In a flowmeter, a 6 mm ball rises in an upright tapered tube. When the flow is too high, something must catch the ball before it leaves the tube, and still let the liquid pass. Depths are from the tube's upper end.

- Tube bore: 11.68 mm at the end, 11.45 mm at 13 mm depth.
- Three rails, 1 mm wide, end at 13 mm depth; between their inner edges is a 7.1 mm circle. The ball's top must stop at this depth.
- A rubber washer with an 8.6 mm hole closes the end at depth 0. Its squeeze must not depend on this piece.
- Free passage: no less than the hose's bore, 31.7 mm².
- Load: 2.5 N, if 0.9 bar acts across the ball.
- Liquid: fertiliser or disinfectant solution.
- It is dropped in by hand, 20,000 times a year.

A sleeve with a web across it, from end to end, does the job without any fastening. It stands on the three rails, and the washer above keeps it in. It is 12.9 mm tall in a 13 mm space, so the tube's end, and not the sleeve, sets the squeeze of the washer's sealing face. There the 2 mm washer is squeezed to 1.6 mm. Its inner edge, over the bore, stays free, stands about 0.4 mm into the tube and so presses on the sleeve and holds it down.

The sleeve is 10.4 mm across at the foot and 10.64 mm at the top, about 0.5 mm clear of the bore all round, so it drops in easily. With a 1.2 mm wall, the foot's opening is 8 mm. The 1.2 mm web leaves 50.3 - 9.6 = 41 mm² free, more than the hose's bore.

The sleeve also fits upside down, and its ends differ by only 0.24 mm. With just a 2.5 mm bar across the foot, the ball would then rise 10.4 mm too far, into the sleeve, and leave only 51.6 - 28.3 = 23 mm² free. So the web runs the sleeve's whole height. Either end may go in first: the ball's top stops at 13 mm depth, and the narrower end leaves the same 41 mm².

The web is 12.9 mm high. Under 2.5 N over its 8 mm span it bends with 2.5 × 8 / 4 = 5 N mm, or less than 0.2 MPa. PP carries that and resists the liquid. The widening toward the top is the draft for a two-plate mould that parts at the upper rim. For the same draft, the web thins from 1.2 mm at the foot to 0.97 mm at the top.

The part in OpenSCAD (millimetres):

```openscad
/*
Float stop. A sleeve between the meter's rails and its washer; the web across it catches the float, whichever end is down.

z = 0 is the foot, at 13 mm depth in the tube, and z runs up toward the washer.
*/

$fn = 96;

FLOAT_D = 6.0;
FLOAT_REST = 102.0;
FLOAT_STROKE = 86.0;
TAPER_HIGH = 11.4;
STOP_WALL = 1.2;
WEB_DRAFT = 0.5;  // degrees a side
RAIL_TOP = FLOAT_REST - FLOAT_STROKE - FLOAT_D / 2;

outer = TAPER_HIGH / 2 - 0.5;
height = RAIL_TOP - 0.1;

module stop() {
    rotate_extrude()
        polygon([
            [outer - STOP_WALL, 0],
            [outer, 0],
            [outer + 0.12, height],
            [outer - STOP_WALL + 0.12, height]
        ]);
}

// The web runs the whole height, so that the sleeve works either way up
module web() {
    size = [2 * outer - STOP_WALL, STOP_WALL];
    narrowing = 2 * height * tan(WEB_DRAFT);
    linear_extrude(height = height, scale = [1 - narrowing / size.x, 1 - narrowing / size.y])
        square(size, center = true);
}

union() {
    stop();
    web();
}
```
